Each of a cargo drone's four legs needs an end that stands safely on a ship's deck. We build 160 of these a year.

The leg is a vertical aluminium tube, 32 mm outside with a 1.5 mm wall, cut square. Its length will be set to suit your part. A 4 mm rubber sheet, cut to your outline, is bonded underneath for grip.

The worst landing puts 270 N down and 67 N sideways on one leg. Decks may be gratings with openings up to 40 mm wide, and the foot must not drop in. Salt water will get everywhere. Every gram comes off the payload, so do not make it heavier than it must be.

Everything here is round, so the foot is turned from 6061 bar, bored, parted off and faced underneath. Salt water pits bare 6061 and creeps under glue, so the foot is then anodised before it is bonded, and painted outside the joints.

The flange is 60 mm across, half as wide again as the worst opening, and 3 mm thick. It gives the rubber a flat face, and the tube's end sits on it, so the 270 N goes straight from tube to flange and the glue does not carry it.

At 3 mm the flange is strong enough. Put all 270 N on its rim, 14 mm outside the tube, and let only a 28 mm width of it bend: the stress is 6 × 270 × 14 / (28 × 3²) = 90 MPa, and 6061-T6 yields at 240 MPa. At 2 mm it would be 203 MPa, too near yield for landing after landing. At 6 mm it would be only 22.5 MPa, but the foot would weigh 50 g instead of 30 g, and each leg 19 g more, even with its tube 3 mm shorter.

A plug 14 mm long rises into the tube and takes the sideways push. It is 28.8 mm in diameter in a 29 mm bore, which leaves 0.1 mm all round for adhesive. A 22 mm bore right through saves weight and still leaves 3.4 mm of wall in the plug. A whole disc of rubber would close the bore from below, and salt water that seeps into the tube would stand there. So the rubber's designer is asked for a 6 mm drain hole in its middle, under the open bore.

A 1 mm chamfer leads the plug into the tube, and another breaks the flange's upper edge.

The model below leaves out the rubber with its drain hole, the anodising and the paint.

CAD program (OpenSCAD, mm):

```openscad
// Foot, anodised before it is bonded, and painted outside the joints.

$fn = 96;

LEAD_IN = 1;
LEG_D = 32;
LEG_WALL = 1.5;
FOOT_D = 60;
FOOT = 3;  // the flange: 90 MPa with all 270 N on its rim
FOOT_PLUG = 14;
FOOT_BORE = 22;

SPIGOT_D = LEG_D - 2 * LEG_WALL - 0.2;

module foot() {
    r = FOOT_D / 2;
    plug = SPIGOT_D / 2;
    top = FOOT + FOOT_PLUG;

    rotate_extrude()
        polygon([
            [FOOT_BORE / 2, 0],
            [r, 0],
            [r, FOOT - LEAD_IN],
            [r - LEAD_IN, FOOT],
            [plug, FOOT],
            [plug, top - LEAD_IN],
            [plug - LEAD_IN, top],
            [FOOT_BORE / 2, top]
        ]);
}

foot();
```
